Behind a cabinet's open door, a guard must keep hands off bare live, turning parts that begin 19 mm behind it and reach up to 275 mm above the floor, yet let some air through; 1,500 a year. It lies on two uprights whose inward legs end 160 mm from the middle, with screw pilots at ±173 mm, heights 205 and 325, and at 290 for a rail mounted over it; shelf bolts with 14.2 mm heads sit at ±173, heights 146 and 356, the lowest shelf's top is at 160, and a plate begins at 385. On its front it carries three resistors at heights 180, 203 and 226 with screws 39.7 mm apart across and 21.4 mm in height, a 25 mm cable grommet at x 135, height 245, a cable clip at x -100, height 192, and several tied cable bundles.

Sheet of 0.91 mm DC01 is stiff enough once its long edges are folded. The guard runs from height 163 to 382, which leaves 3 mm to the shelf below and to the plate above.

It is 330 mm wide, so that it passes between the shelf bolts. Only from 190 to 340 mm does it widen to 366 mm, as ears for the screws on the uprights; they end below the upper bolt heads. The top and bottom edges are folded back by 10 mm and stop 2 mm short of the uprights' legs.

Air passes through 24 slots of 30 x 4 mm, too narrow for a finger. They lie at heights 314 to 338, above the bare live parts, so a tool pushed straight in passes over them.

The rest is cut in the same laser run: 5 mm clearance holes, 2.3 mm pilots for the resistors, the grommet hole, a clip pilot, and ten pairs of slots through which cable ties hold the bundles without further parts.

The part in build123d (millimetres):

```python
"""Grille. Its front face is z = 0, and y is the height above the floor, also for the names that end in Z.
Folded back between the uprights at top and bottom, with an ear on each upright; it carries the looms before it."""

from math import acos, tan
from build123d import *

THIN = 0.91
FINE_PILOT = 2.3
PILOT = 3.2
TAPPING_CLEAR = 5
WIDTH = 460
TOP_FLANGE = 40
UPRIGHT = 30
UPRIGHT_X = WIDTH / 2 - TOP_FLANGE
VENT_L = 30
VENT_W = 4
VENT_PITCH = 10
SHELF_BOLT_X = 173
LOOM_GROMMET_D = 25
GEAR_W = 366
FUSE_RAIL_Z = 290
RESISTOR_HOLES = (39.7, 21.4)
RESISTOR_Z = [226, 203, 180]  # the starting resistors lie on the grille, under the fuse rail
GUARD_NARROW = 330  # between the shelves' bolts
GRILLE_FOLD = 10
GRILLE_EAR = 15
GRILLE_CORNER = 3
GRILLE_PITCH, GRILLE_GRID, GRILLE_VENT_Z = 38, (8, 3), 326  # its slots lie above the bare live parts behind it
GRILLE_SPAN, GRILLE_SCREWS = (163, 382), [205, 325]
OVER_RAIL_Z = 348
LOOM_Z, LOOM_EXIT_X, GRILLE_CLIP = 245, 135, (-100, 192)  # the control loom comes through the grille; the door's loom leaves it
TIE_SLOT, TIE_SLOT_PITCH = (6, 2.5), 12
GRILLE_TIES = {"meter taps": (60, OVER_RAIL_Z, 180), "star right": (-58, OVER_RAIL_Z, 180), "star middle": (-104, OVER_RAIL_Z, 180), "star left": (-140, OVER_RAIL_Z, 180),
               "loom right": (100, 241, 180), "loom middle": (42, 246, 180), "loom left": (-50, 243, 215), "chain right": (88, 258, 180), "chain left": (-20, 258, 180),
               "resistors": (-62, RESISTOR_Z[1], 180)}
SIDES = (-1, 1)


def left_of(heading):
    return Vector(-heading.Y, heading.X)


def folded(plane, points, t, radius=None):
    """Section of sheet that is bent along the points; the metal lies left of their way."""
    line = [Vector(*p) for p in points]
    ways = [(b - a).normalized() for a, b in zip(line, line[1:])]
    with BuildSketch(plane) as section:
        with BuildLine():
            for offset in (0, t):
                here = line[0] + left_of(ways[0]) * offset
                for corner, before, after in zip(line[1:], ways, ways[1:]):
                    outside = before.cross(after).Z > 0
                    setback = ((radius or t) + t * outside) * tan(acos(before.dot(after)) / 2)
                    start = corner - before * setback + left_of(before) * offset
                    Line(here, start)
                    here = corner + after * setback + left_of(after) * offset
                    TangentArc(start, here, tangent=before)
                Line(here, line[-1] + left_of(ways[-1]) * offset)
            for end in (0, -1):
                Line(line[end], line[end] + left_of(ways[end]) * t)
        make_face()
    return section.sketch


def tie_slots(bridges):
    """Two slots for a cable tie at each (x, y, way of the bundle)."""
    with BuildSketch() as slots:
        with Locations(*[Location((x, y), angle) for x, y, angle in bridges.values()]):
            with GridLocations(0, TIE_SLOT_PITCH, 1, 2):
                SlotOverall(*TIE_SLOT)
    return slots.sketch


RESISTOR_FEET = [(s * RESISTOR_HOLES[0] / 2, s * RESISTOR_HOLES[1] / 2) for s in SIDES]


def on_uprights(rows):
    return [(s * SHELF_BOLT_X, z) for z in rows for s in SIDES]


(low, high), (lower_screw, upper_screw) = GRILLE_SPAN, GRILLE_SCREWS
holes = [(TAPPING_CLEAR, on_uprights([*GRILLE_SCREWS, FUSE_RAIL_Z])), (LOOM_GROMMET_D, [(LOOM_EXIT_X, LOOM_Z)]), (PILOT, [GRILLE_CLIP]),
         (FINE_PILOT, [(x, z + y) for z in RESISTOR_Z for x, y in RESISTOR_FEET])]
with BuildPart() as grille:
    extrude(folded(Plane.YZ, [(high, -GRILLE_FOLD), (high, 0), (low, 0), (low, -GRILLE_FOLD)], THIN), amount=UPRIGHT_X - UPRIGHT - 2, both=True)
    with BuildSketch():
        with Locations((0, (low + high) / 2)):
            RectangleRounded(GUARD_NARROW, high - low - 2 * GRILLE_CORNER, GRILLE_CORNER)
        with Locations((0, (lower_screw + upper_screw) / 2)):
            RectangleRounded(GEAR_W, upper_screw - lower_screw + 2 * GRILLE_EAR, GRILLE_CORNER)
    extrude(amount=-THIN)
    with BuildSketch():
        with Locations((0, GRILLE_VENT_Z)):
            with GridLocations(GRILLE_PITCH, VENT_PITCH, *GRILLE_GRID):
                SlotOverall(VENT_L, VENT_W)
        for diameter, places in holes:
            with Locations(*places):
                Circle(diameter / 2)
    extrude(amount=-THIN, mode=Mode.SUBTRACT)
    extrude(tie_slots(GRILLE_TIES), amount=-THIN, mode=Mode.SUBTRACT)

result = grille.part
```
